- Carries the wheel that feels its way along a pallet load, and sets that wheel's height by hand.
- Datum: top face of the arm it hangs from. The floor is 300 mm below.
- Arm: a bush tapped M20, reaching from the top face to 42 mm below it.
- Wheel: 20 mm bore, hub 72 mm wide, with its own ball bearings. Its middle must be adjustable from 90 to 210 mm below the datum and then stay put.
- Hand knob on top: blind M12 thread, 25 mm deep.
- Side load at the wheel's middle: about 100 N with the fork straight, 275 N with it turned 20° toward the load, 650 N if the robot drives into the load.
- Dry, dusty warehouse; 300 a year.

The tapped bush and the 20 mm wheel bore both suit an M20 thread, so one threaded rod does everything: turning it raises the wheel, and nuts clamp anything anywhere along it. I buy the thread as rod and turn only the ends, then zinc plate.

At the lowest setting the wheel's middle is 212 mm down. Half the hub, a 10 mm thin nut and 4 mm of end make 262 mm; a 10 mm lock nut on the arm brings the M20 length to 272 mm. The foot still clears the floor by 38 mm.

The worst bending is at the bush's lower end: 650 N × 170 mm on a 16.9 mm core is 233 MPa, below the yield of drawn bar, about 375 MPa. An M16 core would see about 450 MPa and bend.

A 20 mm long M12 stud on top takes the knob, which seats on the step.

The model, in CadQuery:

```python
"""Feeler spindle. M20 from its foot, at z = 0, up to the knob's M12 stud.

FEELER_Z and FEELER_KNOB_Z are heights above the floor, with the wheel's middle set 176 mm below the arm's top face.
"""

import cadquery as cq

FEELER_Z = 124
FEELER_HUB = 72
FEELER_KNOB_Z = 346
THIN_NUT = 10


def half_section(*points):
    """The half section (r, z) of a round piece."""
    return cq.Workplane("XZ").polyline(points).close()


FEELER_FOOT = FEELER_Z - FEELER_HUB / 2 - THIN_NUT - 4

top = FEELER_KNOB_Z - FEELER_FOOT

result = half_section(
    (0, 0), (8.5, 0), (10, 1.5), (10, top - 1.5), (8.5, top), (6, top), (6, top + 19), (5, top + 20), (0, top + 20)
).revolve(360, (0, 0, 0), (0, 1, 0))
```
